Hair and fingers must stay away from a coupling that turns at 1,500 rpm under a vertical axis's motor, and a sensor lead behind the axis needs hiding. This part is the left half of that guard; a right half meets it at the centre plane. Distances are from that plane, the back face of the axis's back plate and the top of the motor plate.

M3 screws enter the motor plate's side, 28 out, at 39 and 63 forward and 5 below the top. Below 11 a sheet cover already lies on that side, its face 29.2 out; a notch for the key, 8 wide and 61 forward, runs from its top edge to 32 down. The motor above is 57 square. A key must reach the coupling 61 forward, between 15 and 28 down. The lead leaves the plate's back 19 down and turns up, and a crossbar behind the plate tops out 64 down. We need 200 a year.

One bend makes this guard: a side wall and half a back wall, in 1.2 mm DC01, cut by laser, folded and powder-coated. The side's inner face is 29.2 out, so it slips over the existing cover and clears the motor by 0.7. Where it is screwed to the motor plate, 1.2 mm washers fill the gap.

The side runs 74 forward, from 19 above the motor plate's top to 36 below it, which laps the cover by 25. Behind the plate it goes down to 60, 4 above the crossbar, to hide the lead. The step between the two heights is cut with a 2 mm corner. The back wall stands 33 behind the plate, which gives the lead room to turn up and leave by the open top. It stops 0.5 short of the centre, leaving a 1 mm seam with the other half.

The side has no slot for the key. One 8 wide and 21 long would save taking the guard off, but it would stay open while the axis runs and lie over the cover's notch, so hair could reach the coupling some 22 inside. The plain side shuts that notch and ends 4 below it. To reach the coupling's clamp screws, switch the machine off, prop up the vertical axis's slide, which the motor's brake holds only through this coupling and which drops when it is loosened, and take out this half's two screws; the half and its washers come away, and the key goes in through the notch. The right half's designer is asked to leave out the 8 by 21 slot on that side too.

The part in CadQuery (millimetres):

```python
"""Left hood. x = 0 is the centre plane, and the part lies at negative x.

y = 467 is the back face of the back plate, with forward toward -y; z = 722 is the top of the motor plate.
"""

import cadquery as cq

CLEARANCE = {3: 3.4, 4: 4.5, 5: 5.5, 6: 6.6, 8: 9, 10: 11}

SKIN = 1.2
SADDLE_Z = 30
SADDLE = 8
COLUMN_Y = 520
BRIDGE = 15
Z_HALF = 28
Z_FRONT = 393
Z_BACK = COLUMN_Y - SADDLE_Z - SADDLE - BRIDGE
MOUNT_Z = (712, 722)
HOOD_Y, HOOD_Z, HOOD_SCREWS = (Z_FRONT, 500), (662, 686, 741), [(y, sum(MOUNT_Z) / 2) for y in (404, 428)]

outside = Z_HALF + 2 * SKIN
inside = outside - SKIN
middle_z = (HOOD_Z[0] + HOOD_Z[2]) / 2

# Sheet bent to an inside radius of its thickness
hood = (
    cq.Workplane("XY", origin=(0, 0, HOOD_Z[0]))
    .polyline([
        (-0.5, HOOD_Y[1]),  # the halves meet at the back
        (-outside, HOOD_Y[1]),
        (-outside, HOOD_Y[0]),
        (-inside, HOOD_Y[0]),
        (-inside, HOOD_Y[1] - SKIN),
        (-0.5, HOOD_Y[1] - SKIN),
    ])
    .close()
    .extrude(HOOD_Z[2] - HOOD_Z[0])
    .edges(cq.selectors.NearestToPointSelector((-inside, HOOD_Y[1] - SKIN, middle_z)))
    .fillet(SKIN)
    .edges(cq.selectors.NearestToPointSelector((-outside, HOOD_Y[1], middle_z)))
    .fillet(2 * SKIN)
)

window_y = (HOOD_Y[0] - 10, Z_BACK + 1)
window_z = (HOOD_Z[0] - 10, HOOD_Z[1])
window = (
    cq.Workplane("YZ")
    .center(sum(window_y) / 2, sum(window_z) / 2)
    .rect(window_y[1] - window_y[0], window_z[1] - window_z[0])
    .extrude(-outside)
    .edges("|X")
    .fillet(2)
)

# the only holes: the plain side shuts the cover's notch for the key
screw_holes = (
    cq.Workplane("YZ", origin=(-outside, 0, 0))
    .pushPoints(HOOD_SCREWS)
    .circle(CLEARANCE[3] / 2)
    .extrude(SKIN)
)

result = hood.cut(window).cut(screw_holes)
```
